- Carries the axle of a driven wheel, so that the bearings of the gearhead behind it take no wheel load.
- Datum: outer face of a 6 mm motor plate, 76 mm high. Distances run outward from it.
- The gearhead's 50 mm spigot stands 4 mm proud of the datum. Its four M5 threads, on a 63 mm circle, are reached through the plate.
- Two 6004 bearings (20 × 42 × 12 mm) sit at 8 to 20 mm and 32 to 44 mm, with a collar of the axle between them.
- The wheel's mid-plane is at 53 mm. Its hub has a recess, 100 mm across, whose floor is at 52 mm.
- Worst wheel load: 610 N up, with 305 N lengthwise or sideways at the floor, 75 mm below the axle.
- Floor dust and splashes. 400 a year.

The wheel stands 39 mm outside the inner bearing's middle, and the bearings are 24 mm apart. With a sideways push the outer one carries (610 × 39 + 305 × 75) / 24 = 1.9 kN. A 6004 bears that, so the work lies in holding both bearings in line. One 42 mm bore takes the two. The inner one rests on a shoulder at 8 mm, and a circlip in a 44.5 mm groove at 44 mm keeps them in. The housing has no seal of its own, and a plain 6004 is open, so both must be bought with rubber seals, as 6004-2RS, to keep out dust and splashes.

The body is turned from 6061 aluminium. A 5 mm deep recess at the back fits over the gearhead's spigot and centres the housing. The 76 mm flange is 10 mm thick and takes four M5 screws through to the gearhead.

The barrel is 52 mm across: 5 mm of wall round the bearings, 3.75 mm at the groove, and just over 1 mm free beside the screw heads. At 48 mm long it reaches into the hub's recess and stops 4 mm short of the floor.

CAD program (build123d, mm):

```python
"""Bearing housing."""

import math
from build123d import *

CLEAR = {3: 3.4, 4: 4.5, 5: 5.5, 6: 6.6, 8: 9.0, 10: 11.0}  # clearance holes
LEAD = 0.5  # lead-in chamfers
CIRCLIP_GROOVE = 44.5  # groove diameter
PLATE = 6
MOTOR_D = 76
MOTOR_PCD = 63
SPIGOT_D = 50
SPIGOT_L = 10
BEARING_D = 42
BEARING_W = 12
HOUSING_FLANGE, HOUSING_D, HOUSING_L, HOUSING_SEAT, HOUSING_NECK = 10, 52, 48, 8, 37
CIRCLIP_SLOT = 1.85
AXLE_COLLAR_L = 12
BEARING_AT = (PLATE + HOUSING_SEAT, PLATE + HOUSING_SEAT + BEARING_W + AXLE_COLLAR_L)  # out from the gearhead's face
BEARINGS_END = BEARING_AT[1] + BEARING_W
UNDER = (Align.CENTER, Align.CENTER, Align.MAX)
FLIP = Rot(180, 0, 0)


def polar(radius, degrees):
    return Vector(radius * math.cos(math.radians(degrees)), radius * math.sin(math.radians(degrees)))


def bolt_circle(pcd):
    return [Pos(polar(pcd / 2, 45 + 90 * k)) for k in range(4)]


def each(places, *inner):
    """Every inner place within every outer one."""
    return [place * local for place in places for local in inner]


def bore(places, d, depth):
    """Cuts a round hole down from each place."""
    with Locations(*places):
        Cylinder(d / 2, depth, align=UNDER, mode=Mode.SUBTRACT)


def half_section(*points):
    """The section (radius, z) of a round piece, ready to revolve."""
    with BuildSketch(Plane.XZ) as section:
        Polygon(*points, align=None)
    return section.sketch


def housing_profiles():
    """Flange, barrel, bearing seat and pilot, in turn round the section."""
    flange, barrel, pilot, bearing, neck = MOTOR_D / 2, HOUSING_D / 2, SPIGOT_D / 2, BEARING_D / 2, HOUSING_NECK / 2
    pilot_deep = SPIGOT_L - PLATE + 1
    return (
        [(flange - LEAD, 0), (flange, LEAD), (flange, HOUSING_FLANGE)],
        [(barrel, HOUSING_FLANGE), (barrel, HOUSING_L - LEAD), (barrel - LEAD, HOUSING_L)],
        [(bearing + LEAD, HOUSING_L), (bearing, HOUSING_L - LEAD), (bearing, HOUSING_SEAT), (neck, HOUSING_SEAT)],
        [(neck, pilot_deep), (pilot, pilot_deep), (pilot, LEAD), (pilot + LEAD, 0)],
    )


with BuildPart() as housing:
    revolve(half_section(*sum(housing_profiles(), [])), Axis.Z)
    bore([Pos(0, 0, BEARINGS_END - PLATE + CIRCLIP_SLOT)], CIRCLIP_GROOVE, CIRCLIP_SLOT)
    bore(each(bolt_circle(MOTOR_PCD), FLIP), CLEAR[5], HOUSING_FLANGE)

result = housing.part
```
